- Holds two slotted light sensors beside a lift's carriage and lets the fitter set their place along the travel by at least 2 mm each way.
- Datum: first sensor's beam (x 0), the plane that the sensors' backs sit on (y 0, plus towards the cover), top of the base plate (z 0).
- Sensors: at x 0 and 74, each with two M3 screws, at z 9.5 and 28.5.
- Base: M4 threads at x 19 and 55, y −11.5.
- A rail's side stands at y −21.5, a cover at y 5.5.
- The second sensor's lead runs back along the strip and must be held at about x 37, z 11.5, clear of a vane that passes at z 18 to 20.
- Clean-room air, no load but its own.
- 200 a year.

This is an angle: the upright gives the sensors their plane and the foot gives the adjustment. I laser-cut it from 1.5 mm 5052 and bend it once, with an inside radius equal to the thickness.

The foot is 18.5 mm deep and ends 3 mm from the rail. Its two slots, 10 × 4.5 mm, let M4 screws shift the strip by 2.75 mm each way. Both sensors move together, so only one can be set this way; the other's position has to be taught to the controller.

The upright is 34 mm high and 98 long. Its 4.2 mm holes take pressed-in M3 nuts, since 1.5 mm is too thin for a thread; the nuts still clear the cover. Two 3 mm holes, 6 apart, take a cable tie that holds the lead below the vane.

The model, in CadQuery:

```python
"""Sensor strip. Origin: the end by the first sensor, 7 before its beam (the brief's x 0), under the upright's face; y and z are the brief's. Its slots set the second sensor, the upper limit; the first, home, moves with it, and is taught to the controller."""

import cadquery as cq

CLEARANCE = {3: 3.4, 4: 4.5, 5: 5.5, 6: 6.6, 8: 9}
BASE_TOP = -22
CARRIAGE_X = 151
TRAVEL, OVERTRAVEL, LIMIT_LEAD = (-28, 35), 3, 2  # the stroke of 57 ends 3 before each stop, and a limit trips 2 before it
SHEET_T, SHEET_R, CLINCH_D = 1.5, 2, 4.2  # thickness (also the bend radius), corner radius, hole for M3 clinch nuts
SENSOR_PITCH = 19
VANE_X = (5, 21)
VANE_Z = -3
STRIP_X = 124
STRIP_L = 98
STRIP_H = 34
STRIP_FOOT, STRIP_SLOTS, STRIP_SLOT_L = 18.5, [(26, -11.5), (62, -11.5)], 10
HOME_X = CARRIAGE_X + VANE_X[0] + TRAVEL[0] + OVERTRAVEL  # home trips at the lower end of the stroke
UPPER_X = CARRIAGE_X + VANE_X[1] + TRAVEL[1] - LIMIT_LEAD
SMALL_TIE_AT = (168, -10.5)
SMALL_TIE_PITCH = 6
SMALL_TIE_HOLE = 3


def sensor_holes(at):
    return [at - SENSOR_PITCH / 2, at + SENSOR_PITCH / 2]


STRIP_SENSOR_HOLES = [(x, z) for x in (HOME_X, UPPER_X) for z in sensor_holes(VANE_Z)]
STRIP_TIE_HOLES = [(SMALL_TIE_AT[0], SMALL_TIE_AT[1] + way * SMALL_TIE_PITCH / 2) for way in (-1, 1)]

strip = (
    cq.Workplane("YZ")
    .moveTo(-STRIP_FOOT, 0)
    .lineTo(-SHEET_T, 0)
    .tangentArcPoint((SHEET_T, 2 * SHEET_T), relative=False)
    .lineTo(SHEET_T, STRIP_H)
    .lineTo(0, STRIP_H)
    .lineTo(0, 2 * SHEET_T)
    .tangentArcPoint((-SHEET_T, SHEET_T), relative=False)
    .lineTo(-STRIP_FOOT, SHEET_T)
    .close()
    .extrude(STRIP_L)
    .edges("(|Y and >Z) or (|Z and <Y)")
    .fillet(SHEET_R)
)
strip = strip.cut(cq.Workplane("XY").pushPoints(STRIP_SLOTS).slot2D(STRIP_SLOT_L, CLEARANCE[4]).extrude(SHEET_T))
for points, d in ((STRIP_SENSOR_HOLES, CLINCH_D), (STRIP_TIE_HOLES, SMALL_TIE_HOLE)):
    strip = strip.cut(
        cq.Workplane("XZ", origin=(0, SHEET_T, 0))
        .pushPoints([(x - STRIP_X, z - BASE_TOP) for x, z in points])
        .circle(d / 2)
        .extrude(SHEET_T)
    )

result = strip
```
